Four cables and an air hose pass up through a robot's turning base inside a steel sleeve, and twist as it turns up to 170° each way. This part keeps them from chafing on the steel.

Datum: the sleeve's upper end, z up.
- Sleeve: bore Ø31, outside Ø35, 143 mm long, turning with the robot's upper part.
- Cable bundle: 26 mm across, moving a little in all directions.
- Above the sleeve is a round space Ø35.1 and 2 mm high, closed by a shoulder with a Ø32 hole. The sleeve is bonded in afterwards, from below.
- The cables also bend over the sleeve's lower end, which must not touch them.
- No lubricant may be needed. 5 to 40 °C, two shifts a day.
- 300 a year.

Between a 26 mm bundle and a 31 mm bore there are only 2.5 mm a side, so the liner has to be thin and slippery by itself. Acetal is both, and it turns well.

I make it Ø30.8 outside and Ø28 inside. The wall is then 1.4 mm, and the bundle keeps 1 mm all round.

It needs no glue or screw. A collar, Ø34.8 and 2 mm thick, fills the space above the sleeve and is caught under the shoulder when the sleeve goes in. At the lower end the liner stands 3 mm proud, so cables that bend there lie on plastic and not on the steel edge. Both mouths are rounded inside, 1.5 mm at the top and 0.8 mm at the bottom, where the wall is thin.

CAD program (CadQuery, mm):

```python
"""Sleeve liner."""

import cadquery as cq

SLEEVE_D = 35
SLEEVE_BORE = 31
SLEEVE_L = 143
LINER_BORE, LINER_COLLAR, LINER_PROUD = 28, 2, 3

liner = (
    cq.Workplane("XY")
    .circle((SLEEVE_D - 0.2) / 2)
    .extrude(LINER_COLLAR)
    .faces("<Z")
    .workplane()
    .circle((SLEEVE_BORE - 0.2) / 2)
    .extrude(SLEEVE_L + LINER_PROUD)
    .faces("<Z")
    .edges()
    .chamfer(0.3)
    .faces(">Z")
    .workplane()
    .hole(LINER_BORE)
)
liner = liner.faces(">Z").edges(cq.selectors.RadiusNthSelector(0)).fillet(1.5)
liner = liner.faces("<Z").edges(cq.selectors.RadiusNthSelector(0)).fillet(0.8)

result = liner
```
